- Visible front of a small drawer, set into an opening 296 mm wide and 111 mm high. Gaps all round: 3 mm at most, and even.
- Datum: the middle of the drawer box's foot, which is 10 mm above the opening's lower edge.
- The box's front is flat, 270 mm wide and 86 mm high. It stands 13 mm behind the case's front.
- It has 7 mm holes at 85 mm left and right, 45 mm up, for 4 mm screws that reach 10 mm past it. A third hole, in the middle at 45.5 mm, passes the screw of a knob with a 35 mm base.
- Loads: a 40 N pull on the knob, and 267 N down on the upper edge if a child leans on the open drawer.
- Painted; bedroom air; 20 a year.

The front is 292 × 107 mm, which leaves 2 mm all round. It is 15 mm MDF, sealed and painted, because a routed border comes out clean in it and it moves little with humidity: about 0.4 mm across the width when its moisture changes by 3%.

The border is 10 mm wide and 2 mm deep. It leaves 13 mm of thickness at the edge, flush with the case, and the raised field stands 2 mm proud.

Two 2.8 mm pilots from behind are 10.5 mm deep, so 4.5 mm of face stays whole. A 4.4 mm hole for the knob's screw runs right through. The wide holes in the box let the front shift 1.5 mm each way before the screws are tightened.

With the screws centred in those holes, the clamped joint may slip 1.5 mm under the child's load. The two fixing screws then bear on the MDF with 267 N / (2 × 4 × 10 mm²) = 3.3 MPa, and 0.5 mm of gap is left below. The gap above grows to 3.5 mm, past the 3 mm allowed, and setting the front even again wouldn't stop the next slip. Two more of the 4 mm screws must therefore lock the front once it is set. They go through 4.4 mm holes in the box's front, 85 mm left and right and 65 mm up, into 2.8 mm pilots drilled through those holes, 10.5 mm deep in the MDF. They let the front slip 0.4 mm at most, so the gap above stays within 2.4 mm, and they bear on the MDF with the same 3.3 MPa.

The model, in FreeCAD:

```python
"""Small drawer front. Origin on the back face, level with the foot of the box."""

import FreeCAD as App
import Part
from FreeCAD import Vector

T = 18  # case panels, tops and shelves
W = 992
STEP_W, STEP_H = 330, 129
GAP = 2  # round the fronts and the door
X_MID = W - STEP_W
X_HIGH = X_MID - STEP_W
KNOB_INSET = X_HIGH / 2 - T  # from the end of an opening
LOW_BOX = 86
SMALL = dict(w=X_HIGH - 2 * T, h=STEP_H - T, side_h=LOW_BOX, knobs=1)  # opening, height of the box, number of knobs
FRONT_T, BORDER, FIELD = 15, 10, 2  # each front has a raised field inside a border
BOX_Z = 10
FIXING_INSET, FIXING_Z = 50, 45  # screws that hold a front to its box, from the box's side and foot
DRAWER_KNOB = dict(
    head=35, base=35, neck=18, base_h=4, under_h=12, rim_h=19, length=22, edge_r=3, cove_r=3, screw=4, pilot=18.5
)
CLEAR, PILOT = {3: 3.3, 3.5: 4.2, 4: 4.4, 5: 5.5}, {3: 2.1, 3.5: 2.5, 4: 2.8, 5: 3.5}
FRONT_PILOT = 10.5
SLIDE_DEEP = 13  # between case and box; the slide takes 12.7 to 13.5
BOTH = (-1, 1)


def holes(points, d, depth):
    return [Part.makeCylinder(d / 2, depth, Vector(x, 0, z), Vector(0, -1, 0)) for x, z in points]


def box_width(drawer):
    return drawer["w"] - 2 * SLIDE_DEEP


def knob_places(drawer):
    """From the middle of the box's foot, as are the places of the fixing screws."""
    across = [0] if drawer["knobs"] == 1 else [s * (drawer["w"] / 2 - KNOB_INSET) for s in BOTH]
    return [(x, drawer["h"] / 2 - BOX_Z) for x in across]


def fixing_places(drawer):
    return [(s * (box_width(drawer) / 2 - FIXING_INSET), FIXING_Z) for s in BOTH]


drawer = SMALL

w, h = drawer["w"] - 2 * GAP, drawer["h"] - 2 * GAP
foot = GAP - BOX_Z
field = Part.makeBox(w - 2 * BORDER, FRONT_T, h - 2 * BORDER, Vector(BORDER - w / 2, -FRONT_T, foot + BORDER))
front = Part.makeBox(w, FRONT_T - FIELD, h, Vector(-w / 2, FIELD - FRONT_T, foot))
front = front.fuse(field).removeSplitter()
front = front.cut(
    holes(knob_places(drawer), CLEAR[DRAWER_KNOB["screw"]], FRONT_T)
    + holes(fixing_places(drawer), PILOT[4], FRONT_PILOT)
)

result = front
Part.show(result)
```
